The shaft of a 3,000 rpm servo motor carries the rotor, two bearings and an encoder. Positions in mm from the mounting face, rearward positive.

- Driven end: Ø24 k6, −50 to 0, smooth, with an M8 centre hole.
- Shaft seal, 28 bore: lips between 1.8 and 6.8.
- Front bearing 35 x 80 x 21 from 14.5 to 35.5. It locates the shaft both ways, with a 0.5 shim and a DIN 471 circlip in front.
- Rotor core with its end plates: bore 34, from 51 to 169, pressed on from the rear.
- Rear bearing 25 x 52 x 15 from 205; behind it a Ø24 opening.
- Encoder: 1:10 taper, Ø9.25 at 231, 10 deep, drawn in by a central M4 screw.
- Loads: 1,680 N across at −25, 336 N along, 60 N m peak torque.
- 5,000 a year.

Everything slides on from its own end, so the diameters climb from both ends to one collar. The collar is 44 across, from 35.5 to 51, and stops the front bearing on one face and the rotor on the other.

The weakest place is the relief beside the driven end's shoulder, 23.4 across. There 1,680 x 25 = 42 N m bends it to 33 MPa, and 60 N m twists it to 24 MPa. That is modest for C45, which also takes induction hardening where the seal runs. The shaft is turned from bar and ground between centres, so that seats and track run true.

The track is 28 across and runs to 7.9, just past the seal. The bearing seats are 0.01 over size for a light press, and the rotor's seat is 34.05. Behind the rotor the shaft drops to 32, so the core passes freely to its seat. Each ground shoulder has a relief 1.6 wide for the wheel. A Ø20 stub passes the rear opening and holds the encoder's taper.

The model, in FreeCAD:

```python
"""Shaft."""

import math
import FreeCAD as App
import Part
from FreeCAD import Vector

PITCH = {2.5: 0.45, 3: 0.5, 4: 0.7, 5: 0.8, 8: 1.25}
FRONT_BEARING, FRONT_BEARING_Z = (35, 80, 21, 49.5, 13.5, 8), 14.5  # 6307
REAR_BEARING, REAR_BEARING_Z = (25, 52, 15, 33.6, 7.9, 9), 205  # 6205
JOURNAL_OVER = 0.01
SHAFT_CLIP_T, SHAFT_CLIP_GROOVE, SHAFT_CLIP_SLOT = 1.5, 33, 1.6  # DIN 471 35 x 1.5
SHIM_T = 0.5
LIP_SEAL_D = 28
STACK_Z, STACK_L = 55, 110
STACK_END = STACK_Z + STACK_L
CORE_BORE = 34
CORE_TIGHT = 0.05
PLATE_T = 4
SHAFT_D, SHAFT_L, CENTRE_THREAD, CENTRE_DEPTH = 24, 50, 8, 19
TRACK_END, COLLAR_D, NECK_D, STUB_D, SHAFT_END = 9.5, 44, 32, 20, 231
RELIEF_W, RELIEF_DEPTH = 1.6, 0.3  # beside each ground shoulder
TAPER_D, TAPER_L, TAPER_SLOPE, TAPER_THREAD = 9.25, 10, 0.1, 8  # 1:10, for the encoder


def half_section(points):
    """The closed outline (radius, z) of a round piece."""
    corners = [Vector(r, 0, z) for r, z in points]
    return Part.Face(Part.makePolygon(corners + corners[:1]))


def turned(section):
    return section.revolve(Vector(0, 0, 0), Vector(0, 0, 1), 360)


def annulus(inner, outer, z0, z1):
    return half_section([(inner, z0), (outer, z0), (outer, z1), (inner, z1)])


def facing_front(z):
    """A placement at z that looks toward the shaft end, with y kept."""
    return App.Placement(Vector(0, 0, z), App.Rotation(Vector(0, 1, 0), 180))


def drilled(thread, length):
    """How deep the core hole goes under a thread of this length."""
    return length + 1.6 * PITCH[thread]


def tapped_hole(thread, length):
    """A blind thread, from z = 0 down, with its core hole and the drill's point."""
    core, depth = (thread - PITCH[thread]) / 2, drilled(thread, length)
    return turned(half_section([
        (0, 0), (thread / 2, 0), (thread / 2, -length), (core, -length), (core, -depth),
        (0, -depth - core * math.tan(math.radians(20)))]))


def within(profile):
    """What a boring tool clears inside a profile."""
    return half_section([*profile, (0, profile[-1][1]), (0, profile[0][1])])


FRONT_SEAT_END = FRONT_BEARING_Z + FRONT_BEARING[2]
SEAT_FROM, SEAT_TO = STACK_Z - PLATE_T, STACK_END + PLATE_T
END_R, TRACK_R, CORE_R = (SHAFT_D + JOURNAL_OVER) / 2, LIP_SEAL_D / 2, (CORE_BORE + CORE_TIGHT) / 2
FRONT_JOURNAL_R, REAR_JOURNAL_R = (FRONT_BEARING[0] + JOURNAL_OVER) / 2, (REAR_BEARING[0] + JOURNAL_OVER) / 2
REAR_JOURNAL_END = REAR_BEARING_Z + REAR_BEARING[2] + 0.5
SHAFT_FRONT = [
    (END_R - 1, -SHAFT_L), (END_R, 1 - SHAFT_L), (END_R, 0), (TRACK_R - 0.6, 0), (TRACK_R, 1.5), (TRACK_R, TRACK_END),
    (FRONT_JOURNAL_R - 0.4, TRACK_END), (FRONT_JOURNAL_R, TRACK_END + 0.5), (FRONT_JOURNAL_R, FRONT_SEAT_END),
    (COLLAR_D / 2 - 0.5, FRONT_SEAT_END), (COLLAR_D / 2, FRONT_SEAT_END + 0.5), (COLLAR_D / 2, SEAT_FROM)]
SHAFT_REAR = [
    (STUB_D / 2 - 0.5, SHAFT_END), (STUB_D / 2, SHAFT_END - 0.5), (STUB_D / 2, REAR_JOURNAL_END), (REAR_JOURNAL_R - 0.5, REAR_JOURNAL_END),
    (REAR_JOURNAL_R, REAR_JOURNAL_END - 1), (REAR_JOURNAL_R, REAR_BEARING_Z), (NECK_D / 2 - 0.3, REAR_BEARING_Z), (NECK_D / 2, REAR_BEARING_Z - 0.3),
    (NECK_D / 2, SEAT_TO + 3), (CORE_R, SEAT_TO), (CORE_R, SEAT_FROM), (COLLAR_D / 2, SEAT_FROM)]
CLIP_Z = FRONT_BEARING_Z - SHIM_T - SHAFT_CLIP_T
SHAFT_GROOVES = [
    (END_R - RELIEF_DEPTH, -RELIEF_W, 0), (TRACK_R - RELIEF_DEPTH, TRACK_END - RELIEF_W, TRACK_END), (SHAFT_CLIP_GROOVE / 2, CLIP_Z, CLIP_Z + SHAFT_CLIP_SLOT),
    (FRONT_JOURNAL_R - RELIEF_DEPTH, FRONT_SEAT_END - RELIEF_W, FRONT_SEAT_END), (CORE_R - RELIEF_DEPTH, SEAT_FROM, SEAT_FROM + RELIEF_W),
    (REAR_JOURNAL_R - RELIEF_DEPTH, REAR_BEARING_Z, REAR_BEARING_Z + RELIEF_W)]
TAPER_FLOOR = SHAFT_END - TAPER_L - 1
TAPER_PROFILE = [(TAPER_D / 2, SHAFT_END), (TAPER_D / 2 - TAPER_SLOPE * (TAPER_L + 1) / 2, TAPER_FLOOR)]
CENTRE_MOUTH = 12.2

shaft = turned(half_section([(0, -SHAFT_L), *SHAFT_FRONT, *SHAFT_REAR[-2::-1], (0, SHAFT_END)]))
for root, start, end in SHAFT_GROOVES:
    shaft = shaft.cut(turned(annulus(root, COLLAR_D / 2, start, end)))
shaft = shaft.cut(tapped_hole(CENTRE_THREAD, CENTRE_DEPTH).transformed(facing_front(-SHAFT_L).toMatrix()))
shaft = shaft.cut(Part.makeCone(CENTRE_MOUTH / 2, 0, CENTRE_MOUTH / 2 * math.sqrt(3), Vector(0, 0, -SHAFT_L)))
shaft = shaft.cut(turned(within(TAPER_PROFILE)))
shaft = shaft.cut(tapped_hole(4, TAPER_THREAD).translated(Vector(0, 0, TAPER_FLOOR)))

result = shaft.removeSplitter()
Part.show(result)
```
